The bigger of two Tower of Hanoi discs that a robot lifts from peg to peg. Datum: the peg's axis and the plate that it stands on. Pegs are 10 mm across. The other disc is 62 across and lies on top of this one.

The gripper comes from the side with two level forks, 26 wide, which straddle the peg; the lower one narrows to 16 over its last 16 mm. The lower fork is 6.5 thick with its rubber and goes under some part of the disc; it drops 4 mm when the jaws open, and must not touch the plate then. Open, the two gripping faces are 20 apart; they can close to 8. The forks' upright backs come no nearer than 61 to the peg's axis. Each jaw presses with about 20 N. The disc may lie turned by up to 10°. Keep it below 0.3 kg. Visitors handle it and drop it. 100 a year.

The lower fork needs a way under a disc that lies flat, so a notch runs right across the underside. It is 14 deep: 6.5 for the fork, 4 for its drop, and 3.5 left over. It is 36 wide, 5 mm more than the fork on each side, so that the fork's tip still enters a disc that lies 10° off, and turns it toward line. If that disc is central on its peg, the tip's corner is 46 x sin 10° + 8 x cos 10° = 15.9 mm from the notch's middle, and a notch of 32 would just do, with 16. But the bore also lets the disc lie 1 mm to one side. The corner is then at 16.9 and would hit the rim of that notch, which is 0.9 mm too narrow on each side. A width of 36 gives 18 and leaves 1.1 mm for errors of robot and disc.

Above the notch 12 mm of disc remain for the jaws, well inside their 8 to 20 range. The disc thus lies on the lower fork and can't slip down. Total height is 26.

At 93 mm across it clearly outsizes the 62 mm disc and clears the forks' backs by 14.5. A 12 mm bore gives 1 mm of play round the peg.

Acetal slides on an aluminium peg, survives drops and is coloured through, so it needs no paint. The disc weighs 0.18 kg. It is turned from rod, with 1 mm chamfers on the outer edges, and then notched on the mill.

CAD program (CadQuery, mm):

```python
"""Large disc."""

import cadquery as cq

DISC_LARGE = 93
DISC_H = 26
DISC_BORE = 12
DISC_NOTCH = (36, 14)  # width, depth; the fork's tip enters even if the disc lies 10 degrees off and 1 to one side

d = DISC_LARGE

notch = cq.Workplane("XY").box(2 * d, *DISC_NOTCH, centered=(True, True, False))

disc = (
    cq.Workplane("XY")
    .circle(d / 2)
    .extrude(DISC_H)
    .faces("<Z or >Z")
    .edges()
    .chamfer(1)
    .faces(">Z")
    .workplane()
    .cskHole(DISC_BORE, DISC_BORE + 2, 90)
    .cut(notch)
)

result = disc
```
